- Last gear of a toy's drive. It turns a spindle through a slip clutch that lets go at 50 mN·m, either way.
- Datum: the top of the bearing on which the gear lies; heights go up from there.
- Spindle: 2 mm steel, on the gear's axis. The gear must turn freely on it when the clutch slips.
- Bearing face: ring of 5.4 mm bore and 8.4 mm outside.
- Driven by a nylon pinion of 12 teeth, module 0.5, 20°, profile shift +0.25, at 12 mm centres, height 0 to 5.1. Ratio 3 to 1.
- Clutch: four fingers, 90° apart, between radius 3.5 and 4.4, which bend inward 0.4 mm. Their noses reach radius 5.9, are 2 mm wide with 35° flanks, and lie at height 1.45 to 2.85. The clutch's hub starts at height 3.35.
- Radius 10.2 is free. 133 rpm, greased.
- 100,000 a year.

To save height, I put the clutch inside the gear. The ratio and centres give 36 teeth at module 0.5, with a shift of -0.25 to match the pinion. The teeth are 3.4 mm wide, and a pocket 11 mm across is sunk in the top for the fingers.

Twelve notches round the pocket take the four noses. They go 0.45 mm deep and have the same 35° flanks, so the clutch slips alike both ways and catches again every 30°. A rim of 2.3 mm remains between notch and tooth root.

Injection moulded acetal slides well on steel and nylon. When the clutch slips, a tooth takes 50/9 = 5.6 N, or about 5.6/(3.4 × 0.5 × 0.35) = 9 MPa, which is light.

The bore is 2.15 mm and runs through a hub 3.2 mm high, which keeps the gear upright on the spindle. Underneath, a disc 7.4 mm wide and 0.3 mm high is all that rubs on the bearing.

The model, in CadQuery:

```python
"""Output gear."""

import math
import cadquery as cq

DRAFT = 1
GAP = 0.2  # between mouldings that slip together
RUN = 0.15  # play of a steel shaft, on the diameter, and other close gaps
LEAD_IN = 0.3
SHAFT_D = 2
THRUST_D = 7.4
MODULE = 0.5
PRESSURE_ANGLE = 20
BACKLASH = 0.14
SHIFT = 0.25
OUTPUT_TEETH = 36
HUB_D = 4.4
GEAR_FACE = 3.4
GEAR_WEB = 1.3
GEAR_HUB_H = 3.2
FINGER_R = 4.4
NOTCHES = 12
POCKET_R = 5.5
NOSE_R = 5.9
NOSE_W = 2
NOSE_ANGLE = 35


def way(angle, length=1):
    return length * math.cos(math.radians(angle)), length * math.sin(math.radians(angle))


def lean(height, draft=DRAFT):
    return height * math.tan(math.radians(draft))


def turned(profile):
    """Revolves corners (r, z) about Z."""
    return cq.Workplane("XZ").polyline(profile).close().revolve(360, (0, 0, 0), (0, 1, 0))


def bore(d, mouth, end):
    """A hole with a lead-in at its mouth."""
    inward = math.copysign(LEAD_IN, end - mouth)
    return turned([(0, mouth), (d / 2 + LEAD_IN, mouth), (d / 2, mouth + inward), (d / 2, end), (0, end)])


def flank(teeth, shift=0, module=MODULE):
    """Radius and half angle, in radians, along an involute tooth from its flared root to its tip."""
    pitch, pressure = module * teeth / 2, math.radians(PRESSURE_ANGLE)
    base, root, tip = pitch * math.cos(pressure), pitch + (shift - 1.25) * module, pitch + (shift + 1) * module
    half = (math.pi / 2 + 2 * shift * math.tan(pressure)) / teeth - BACKLASH / (4 * pitch) + math.tan(pressure) - pressure
    radii = [base + (tip - base) * k / 4 for k in range(5)]
    involute = [(r, half - math.tan(a := math.acos(min(base / r, 1))) + a) for r in radii]
    return [(root, half * base / root)] + involute


def toothed(teeth, side, z0):
    """A gear's outline at height z0 from one flank, with a tooth's middle on X."""
    pitch = 360 / teeth
    root_r, root_angle = side[0][0], math.degrees(side[0][1])
    outline = cq.Workplane("XY", origin=(0, 0, z0)).moveTo(*way(-root_angle, root_r))
    for k in range(teeth):
        middle = k * pitch
        up, down = ([way(middle + sign * math.degrees(a), r) for r, a in side] for sign in (-1, 1))
        outline = (
            outline.lineTo(*up[1])
            .spline(up[2:], includeCurrent=True)
            .threePointArc(way(middle, side[-1][0]), down[-1])
            .spline(down[-2:0:-1], includeCurrent=True)
            .lineTo(*down[0])
            .threePointArc(way(middle + pitch / 2, root_r), way(middle + pitch - root_angle, root_r))
        )
    return outline.close()


def nose_shape(tip_r, width):
    """Corners of a finger's nose, or the notch that it lies in, pointing along X."""
    knee = tip_r - lean(width / 2 - 0.1, NOSE_ANGLE)
    return [(FINGER_R - GAP, -width / 2), (knee, -width / 2), (tip_r, -0.1), (tip_r, 0.1), (knee, width / 2), (FINGER_R - GAP, width / 2)]


def make_output_gear():
    """Runs loose on the spindle, and drives the clutch by the notches round its pocket."""
    top = LEAD_IN + GEAR_FACE
    gear = toothed(OUTPUT_TEETH, flank(OUTPUT_TEETH, -SHIFT), LEAD_IN).extrude(GEAR_FACE)
    gear = gear.union(cq.Workplane("XY").circle(THRUST_D / 2).extrude(LEAD_IN))
    gear = gear.cut(bore(2 * POCKET_R, top, GEAR_WEB))

    notch = (
        cq.Workplane("XY", origin=(0, 0, GEAR_WEB))
        .polyline(nose_shape(NOSE_R + 0.05, NOSE_W + GAP))
        .close()
        .extrude(top - GEAR_WEB)
    )
    for k in range(NOTCHES):
        gear = gear.cut(notch.rotate((0, 0, 0), (0, 0, 1), 360 * k / NOTCHES))

    hub_foot = HUB_D / 2 + lean(GEAR_HUB_H - GEAR_WEB)
    gear = gear.union(turned([(0, GEAR_WEB), (hub_foot, GEAR_WEB), (HUB_D / 2, GEAR_HUB_H), (0, GEAR_HUB_H)]))
    return gear.cut(bore(SHAFT_D + RUN, 0, GEAR_HUB_H))


result = make_output_gear()
```
